- Job: carry a 1.55 kg pump module on the rear face of an instrument panel.
- Datum: pump axis, right and up positive, seen from the front.
- Panel: 102 mm opening on the axis; M3 screws at (-61.5, 75.5), (-9, 75.5), (43.5, -73), (-61.5, -73). It lies flat on the front face.
- Frame plate behind: M3 threads at (±41.5, 38.5), (40, -46.5), (-41.5, -46.5).
- Pump head in front: four M4 screws pass through to the frame, 18.5 mm from the axis at 45, 135, 225 and 315 degrees.
- A 26 mm bearing passes through on the axis. It must not be located here.
- Load: a 10 g knock, 152 N in any direction, acting 25 mm behind the panel.
- Room: 155 mm wide, 175 mm high.
- 300 a year, indoors.

This is a flat plate with holes, so I cut it by laser from 2.5 mm aluminium 5052 and countersink it in a jig. The outline is 129.5 × 158.5 mm, which leaves 5 mm from the upper and lower panel screws to the edge. The top right corner, where nothing fastens, is cut back 55 × 49 mm.

The panel covers the four frame screws, so their heads sit in countersinks, flush with the front face. The panel holes are 3.5 mm for M3, which takes up errors in the panel's drilling. The centre hole is 27 mm, so the bearing passes with 0.5 mm all round.

A knock straight back is the worst: it puts about half of the 152 N on the upper screws, 37 mm above the frame screws. Over the 109 mm of plate left between countersinks that bends it at about 25 MPa, so 2.5 mm is ample.

CAD program (CadQuery, mm):

```python
"""Mounting plate."""

import math
import cadquery as cq

AXIS_Z = 78  # pump axis above the mounting plate's lower edge
MOUNT_T = 2.5
CLEAR = {2.5: 2.7, 3: 3.2, 4: 4.3}
SINK = {3: 6.3, 4: 8.4}


def polar(radius, degrees, centre=(0, 0)):
    return (centre[0] + radius * math.cos(math.radians(degrees)), centre[1] + radius * math.sin(math.radians(degrees)))


PUMP = (0, 0)
MOUNT_OUTLINE = [(-74.5, 80.5, 2), (-74.5, -AXIS_Z, 2), (55, -AXIS_Z, 2), (55, 31.5, 6), (0, 80.5, 6)]
MOUNT_SCREWS = [(-41.5, 38.5), (41.5, 38.5), (40, -46.5), (-41.5, -46.5)]
HOST_HOLES, HOST_HOLE_D = [(-61.5, 75.5), (-9, 75.5), (43.5, -73), (-61.5, -73)], 3.5  # for the host's M3 screws
MOUNT_BORE_D = 27
DRUM_SCREWS = [polar(18.5, 45 + 90 * k) for k in range(4)]  # for the pump head's M4 screws

plate = cq.Workplane("XY").polyline([c[:2] for c in MOUNT_OUTLINE]).close().extrude(MOUNT_T)
for y, z, radius in MOUNT_OUTLINE:
    plate = plate.edges(cq.selectors.NearestToPointSelector((y, z, MOUNT_T / 2))).fillet(radius)

result = (
    plate.faces(">Z")
    .workplane(origin=(0, 0, MOUNT_T))
    .pushPoints([PUMP])
    .hole(MOUNT_BORE_D)
    .pushPoints(HOST_HOLES)
    .hole(HOST_HOLE_D)
    .pushPoints(DRUM_SCREWS)
    .hole(CLEAR[4])
    .pushPoints(MOUNT_SCREWS)
    .cskHole(CLEAR[3], SINK[3], 90)
)
```
